- Pivot between a hydraulic ram and the crank of a jack's lift arm; the arm turns about 76° on it under load.
- Datum: the pivot axis and the arm's middle plane.
- Arm: two eyes bored 30 mm, each 9 mm wide, with inner faces 15 mm and outer faces 24 mm from the middle plane. The part has to go in sideways through them, then stay put.
- Ram: arrives square to the axis, in the middle plane. It ends in a flat-ended spigot, 15.8 mm in diameter and 13 mm long, whose end has a 0.5 mm chamfer and stops 3 mm short of the axis. A 4.5 mm cross hole, 5 mm from that end, runs square to both ram and axis and takes a 4 mm spring pin.
- Thrust: up to 57 kN, through the spigot's end.
- Greased once, at assembly.
- Yearly need: 100,000.

A plain cylinder slides in through both eyes and fills them, so the crosshead is a 29.8 mm slug, 48 mm long, flush with the eyes' outer faces. Its end chamfers leave 8.2 mm of bearing in each eye, so the eyes press on it at 57,000/(2 × 8.2 × 29.8) = 117 MPa, which grease can live with at this slow swing.

A 16 mm flat-bottomed socket takes the spigot, its floor 3 mm short of the axis. Thrust goes into that floor at over 300 MPa, which is why the part is 42CrMo4 hardened to 34 HRC.

Three 4 mm holes cross it, 8 mm behind the axis. The middle one pins the ram. The other two, 12.5 mm either side, take spring pins longer than the slug is deep there; their ends stick out and catch the eyes' inner faces with 0.5 mm of play.

It is cold headed, milled for the socket, drilled, hardened and blackened. The end chamfers help it into the eyes.

The part in FreeCAD (millimetres):

```python
"""Crosshead."""

import FreeCAD as App
import Part
from FreeCAD import Vector

PLAY = 0.2
ARM_HALF = 24
CROSS_D = 30
CROSS_PINS = (0, -12.5, 12.5)  # one holds the ram, two keep the crosshead in the arm's eyes
SPIGOT_D = 16
SPIGOT_SHORT = 3
RAM_PIN = 4
RAM_PIN_AT = 8

body = Part.makeCylinder((CROSS_D - PLAY) / 2, 2 * ARM_HALF, Vector(0, 0, -ARM_HALF))
rims = [e for e in body.Edges if isinstance(e.Curve, Part.Circle)]
body = body.makeChamfer(0.8, rims)

spigot = Part.makeCylinder(
    SPIGOT_D / 2, CROSS_D - SPIGOT_SHORT, Vector(-SPIGOT_SHORT, 0, 0), Vector(-1, 0, 0)
)

pins = [
    Part.makeCylinder(
        RAM_PIN / 2, 2 * CROSS_D, Vector(-RAM_PIN_AT, -CROSS_D, z), Vector(0, 1, 0)
    )
    for z in CROSS_PINS
]

result = body.cut(spigot).cut(pins)
Part.show(result)
```
